- Holds a micro servo on its side, on a flat plate in an aircraft's body, with its output exactly on a control surface's hinge axis.
- Datum: middle of the servo's case, on the underside of its mounting ears.
- Servo: case 22.8 x 12.2 mm; ears 32.3 mm over all and 2.5 mm thick, with holes 27.8 mm apart.
- The plate lies 8.2 mm below the datum, parallel to the servo's long side. It is 1 mm thick, with round holes of 3.6 mm, centred 9 mm to each side of the middle and 1.2 mm behind the ears' underside, away from the output.
- Stall torque is 0.18 N m about the output.
- The servo must come out for repair. Left and right servos are placed as mirror images.
- 3,000 a year.

The servo's height decides whether the control surface binds, so one moulding sets it, with no shims. It is a U in ABS: two towers joined by a bar 1.7 mm thick, which is glued to the plate. Square tabs of 2.4 mm in the plate's holes place it. The bar's underside has the mould's draft of 0.7 degrees, which is 0.09 mm over its depth. Pressed down flat on that side, the cradle would tilt the output by those 0.7 degrees, so it stands on two lands without draft, one under each tower, which set the towers' faces square to the plate. They hold the bar 0.1 mm off the plate at the ears' side and 0.19 mm at the rear, and the glue fills that gap. The lands are only 2.4 mm wide, and the mould is polished there along the draw, so that they let go.

The towers stand 23.3 mm apart, 0.25 mm clear of the case at each end, and the bar passes 0.3 mm under it. The ears bear on the towers' faces. Screws of 2 mm go into 1.6 mm holes, so the servo can be changed. At stall each screw takes 0.18 / 0.0278 = 6.5 N.

The towers are 7.5 mm deep, which gives a 9.5 mm screw its 7 mm of thread behind the ear. Each tower is 4.5 mm wide, with 1.45 mm on either side of the hole, and is cored from behind below the screw. The piece is symmetrical and serves both sides.

The model, in CadQuery:

```python
"""Servo cradle."""

import cadquery as cq

DRAFT = 0.7
HINGE_AT = (70, -310, 8.2)
FRAME_T = 1
TAB = 2.4
PILOT = 1.6
SERVO_L = 22.8
SERVO_W = 12.2
SERVO_EARS = 32.3
SERVO_HOLES = 27.8
CRADLE_T, CRADLE_TABS = 7.5, 9


def rounded(points, radius):
    return cq.Sketch().polygon([*points, points[0]]).vertices().fillet(radius).reset()


def symmetric(half, radius):
    return rounded([*[(-x, y) for x, y in half], *half[::-1]], radius)


def panel(x0, x1, y0, y1, radius):
    return rounded([(x0, y0), (x1, y0), (x1, y1), (x0, y1)], radius)


def tabs(spacing, floor):
    return (
        cq.Workplane("XY")
        .pushPoints([(x, floor + (0.5 - FRAME_T) / 2) for x in (-spacing, spacing)])
        .rect(TAB, FRAME_T + 0.5)
        .extrude(TAB)
    )


def make_servo_cradle():
    """Two towers for the servo's ears on a bar; the ears bear on z = 0. The plate lies below, toward -y, and z runs along the servo's axis, away from the output."""
    inner, outer, floor = SERVO_L / 2 + 0.25, SERVO_EARS / 2, -HINGE_AT[2]
    outline = symmetric([(inner, -SERVO_W / 2 - 0.3), (inner, 4), (outer, 4), (outer, floor + 0.1)], 0.6)
    cradle = cq.Workplane("XY").placeSketch(outline).extrude(CRADLE_T, taper=DRAFT)
    cradle = cradle.union(tabs(CRADLE_TABS, floor))
    for x in (-SERVO_HOLES / 2, SERVO_HOLES / 2):
        pilot = cq.Workplane("XY").center(x, 0).circle(PILOT / 2).extrude(CRADLE_T)
        core = (
            cq.Workplane("XY", origin=(0, 0, CRADLE_T))
            .placeSketch(panel(x - 0.9, x + 0.9, floor + 1.6, -2.6, 0.5))
            .extrude(1.5 - CRADLE_T, taper=DRAFT)
        )
        land = cq.Workplane("XY").center(x, floor + 0.25).rect(2.4, 0.5).extrude(CRADLE_T)
        cradle = cradle.cut(pilot)
        cradle = cradle.cut(core)  # cored
        cradle = cradle.union(land)  # a land without draft, which stands square on the plate
    return cradle


result = make_servo_cradle()
```
